We need the outer wall of the block that holds a roll servo in a small walking robot's leg. One design serves hip and ankle, the ankle's being upside down: 800 a year, with no tooling budget.

Datum is the roll axis; y runs rearward, z up, in mm. The wall's inner face is 10 from the block's centre; tabs reach to 12, with 0.4 mm chamfers at their end corners.

- Servo mount, 4 thick: y 4 to 8, tab z −15.5 to 3.5.
- Pivot plate, 2 thick: y −10.5 to −8.5, tab z −8.5 to 4.5.
- M2 tie screw at (14, 8.5), in a 4 mm sleeve.
- Link pivot at (−13, −21): a brass spigot of 2.96 mm, cemented in, with a 4 mm standoff behind it.
- Adhesive lead clips, 6 mm square, inside at (−5, −17) and, on the hip, at (11.2, −3).

A stalled servo presses 10 N up or down on the mount's slot. The same stall, with a share of the weight, puts about 10 N on the link pivot. Indoor use.

The tabs reach 2 mm past the inner face, so a 2 mm plate ends flush with them. Laser-cut acrylic gives the slots and holes in one operation with no tooling. A flat plate can also be turned over, so one shape serves left and right, hip and ankle.

Each slot is 0.2 mm larger than its tab both ways. The tabs' chamfers leave 1.6 mm of the wall's thickness to bear on, so the servo's 10 N presses on 4 × 1.6 mm at the end of a slot, only 1.6 MPa. The pivot hole is 3.1 mm, which leaves room for cement round the spigot.

The outline, about 32 × 37 mm, follows the fixings. It runs forward and down to the link pivot and rearward and up to the tie screw. The thinnest places, 1.4 mm, are in front of the pivot plate's slot and behind the tie screw. Two 1.5 mm slits sit in the free area between the slots, clear of the front clip.

The hip's rear clip reaches to y 14.2, so the wall's rear edge stands at y 14.5 from z 1 down to −18.5 and backs the whole clip. With the edge at 12.5, 1.7 of the clip's 6 mm would hang free.

The part in OpenSCAD (millimetres):

```openscad
// Outer side, drawn flat: x here is the brief's y, y is the brief's z, and the sheet's thickness runs along z.

$fn = 96;

SHEET = 2;
PLAY = 0.2;  // of a tab in its slot; the laser's kerf offset sets it
CORNER = 0.6;  // outer corners of all plates
SLIT = 1.5;  // vent slits, as narrow as the laser cuts them
M2_CLEAR = 2.2;
PIVOT_HOLE = 3;
BUSH_SEAT = PIVOT_HOLE + PLAY / 2;  // the spigot is cemented in it
SERVO_FOOT = 16;
FRONT_PIVOT = [-13, -21];  // in the hip block; the ankle block is the same, upside down
MOUNT_Y = 8;  // face that carries the roll servo's ears
SERVO_GAP = 0.5;  // under the roll servo's case
PIVOT_PLATE_Y = MOUNT_Y - SERVO_FOOT - SERVO_GAP;  // its rear face
TIE = [14, 8.5];  // draws a block's sides onto a sleeve
MOUNT_TAB = [-15.5, 3.5];
PIVOT_TAB = [-8.5, 4.5];
BLOCK_SIDE = [
    [-12, 6.5], [-8, 11], [0, 12.5], [13.5, 12.5], [16.5, 10], [16.5, 5.5],
    [14.5, 1], [14.5, -18.5],  // the rear edge backs the hip's rear clip
    [-4, -23], [-14, -24.5], [-16, -22.5], [-16, -17], [-12, -14]
];
BLOCK_SLITS = [[[-5.5, -12.5], [0, -7.5]], [[-5, -6], [0.5, -0.5]]];
eps = 0.01;

// A plate's contour, its outer corners eased.
module contour(points, radius = CORNER) {
    offset(r = radius)
        offset(delta = -radius)
            polygon(points);
}

// The opening for a tab of these sizes.
module slot(xs, ys) {
    translate([xs[0] - PLAY / 2, ys[0] - PLAY / 2])
        square([xs[1] - xs[0] + PLAY, ys[1] - ys[0] + PLAY]);
}

module hole(d, place) {
    translate(place)
        circle(d = d);
}

module slits(paths) {
    for (path = paths, i = [0 : len(path) - 2])
        hull() {
            hole(SLIT, path[i]);
            hole(SLIT, path[i + 1]);
        }
}

// The span that a plate's thickness takes.
function layer(start) = [start, start + SHEET];

difference() {
    linear_extrude(SHEET)
        contour(BLOCK_SIDE);

    translate([0, 0, -eps])
        linear_extrude(SHEET + 2 * eps) {
            slot([MOUNT_Y - 2 * SHEET, MOUNT_Y], MOUNT_TAB);
            slot(layer(PIVOT_PLATE_Y - SHEET), PIVOT_TAB);
            hole(M2_CLEAR, TIE);
            hole(BUSH_SEAT, FRONT_PIVOT);
            slits(BLOCK_SLITS);
        }
}
```
